Twelve equal tooth segments, each a stack 76.3 mm long, close into the stator ring of a servo motor. This is one sheet of a segment. Datum: motor axis, tooth along +y.

- Field: 0.66 mWb through each tooth, 317 Hz at top speed.
- Rotor: 39 mm across.
- Housing: 80 mm bore, shrunk on from 180 °C; the ring must still grip at 110 °C.
- Coil: wound on the single tooth before the ring closes, 0.88 mm wire at 0.9 pitch, up to 15 rows high and four layers deep, over 0.25 mm film.
- Neighbouring segments: must find each other when closed, then be welded from outside with no bead standing proud.
- End insulator: a 1.5 mm peg at y = 36.6.
- Locating pin: 2.5 mm, its tip at radius 38.6, in line with the tooth.
- Quantity: 31.4 million a year.

At 317 Hz, eddy losses decide the sheet, so I take 0.35 mm M270-35A, 218 to a stack. At 31 million a year a compound die cuts the whole outline in one stroke. The strip comes varnished, so the stack is insulated and bonded without another coating.

The tooth is 5.8 mm wide: 0.66 mWb over 5.8 × 76.3 mm is 1.5 T. Its flank runs from 21.5 to 35.2 mm, which with the sloping shoulder of the tip holds the 15 rows and their film. The tip widens to 8.4 mm and leaves a 2.0 mm slot opening, acceptable because the coil is wound before closing. The 40 mm bore gives the rotor a gap of about 0.5 mm.

A round tongue of 0.85 mm radius on one edge enters a groove 0.03 mm larger on the next segment. Small reliefs at the outer corners keep the weld below the surface. The outside is 80.15 mm, 0.15 tight in the housing. The notch is 2.6 mm wide for the pin, and the peg hole is 1.6 mm.

The part in CadQuery (millimetres):

```python
"""Stator lamination."""

import math
import cadquery as cq

TEETH = 12
SHEET = 0.35
STATOR_D, STATOR_ID, YOKE_Y, TOOTH_W, TOOTH_ROOT_R = 80.15, 40, 35.2, 5.8, 0.5  # shrink fit: 0.15 tight at 20 C, 0.07 at 110 C, and 0.15 loose in the housing at 180 C
TIP_W, TIP_Y, TIP_SHOULDER = 8.4, 20.6, 21.5
TONGUE_AT, TONGUE_R, TONGUE_PLAY, PEG_Y, PEG_HOLE = 38.2, 0.85, 0.03, 36.6, 1.6
PIN_NOTCH_W, PIN_NOTCH_Y, WELD_RELIEF = 2.6, 38.45, 0.4  # the beads lie below the seat


def turned(point, degrees):
    """A point turned about the axis."""
    c, s = math.cos(math.radians(degrees)), math.sin(math.radians(degrees))
    return (point[0] * c - point[1] * s, point[0] * s + point[1] * c)


edge = 180 / TEETH
sector = (
    cq.Workplane("XY")
    .polyline([(0, 0), turned((0, STATOR_D), -edge), turned((0, STATOR_D), edge)])
    .close()
    .extrude(SHEET)
)
slot = (
    cq.Workplane("XY")
    .polyline([
        (TIP_W / 2, STATOR_ID / 4),
        (TIP_W / 2, TIP_Y),
        (TOOTH_W / 2, TIP_SHOULDER),
        (TOOTH_W / 2, YOKE_Y),
        (STATOR_D, YOKE_Y),
        (STATOR_D, STATOR_ID / 4),
    ])
    .close()
    .extrude(SHEET)
    .edges("|Z and <X")
    .fillet(TOOTH_ROOT_R)
    .edges(cq.selectors.NearestToPointSelector((TIP_W / 2, TIP_Y, SHEET / 2)))
    .fillet(0.3)
)
tongue = cq.Workplane("XY").pushPoints([turned((0, TONGUE_AT), edge)]).circle(TONGUE_R).extrude(SHEET)
pin_notch = (
    cq.Workplane("XY")
    .center(0, (PIN_NOTCH_Y + STATOR_D) / 2)
    .rect(PIN_NOTCH_W, STATOR_D - PIN_NOTCH_Y)
    .extrude(SHEET)
    .edges("|Z")
    .fillet(0.3)
)

lamination = (
    cq.Workplane("XY")
    .circle(STATOR_D / 2)
    .circle(STATOR_ID / 2)
    .extrude(SHEET)
    .intersect(sector)
    .cut(slot)
    .cut(slot.mirror("YZ"))
    .union(tongue)
    .pushPoints([turned((0, TONGUE_AT), -edge)])
    .circle(TONGUE_R + TONGUE_PLAY)
    .cutBlind(SHEET)
    .pushPoints([turned((0, STATOR_D / 2), side * edge) for side in (1, -1)])
    .circle(WELD_RELIEF)
    .cutBlind(SHEET)
    .pushPoints([(0, PEG_Y)])
    .circle(PEG_HOLE / 2)
    .cutBlind(SHEET)
    .cut(pin_notch)
)

result = lamination
```
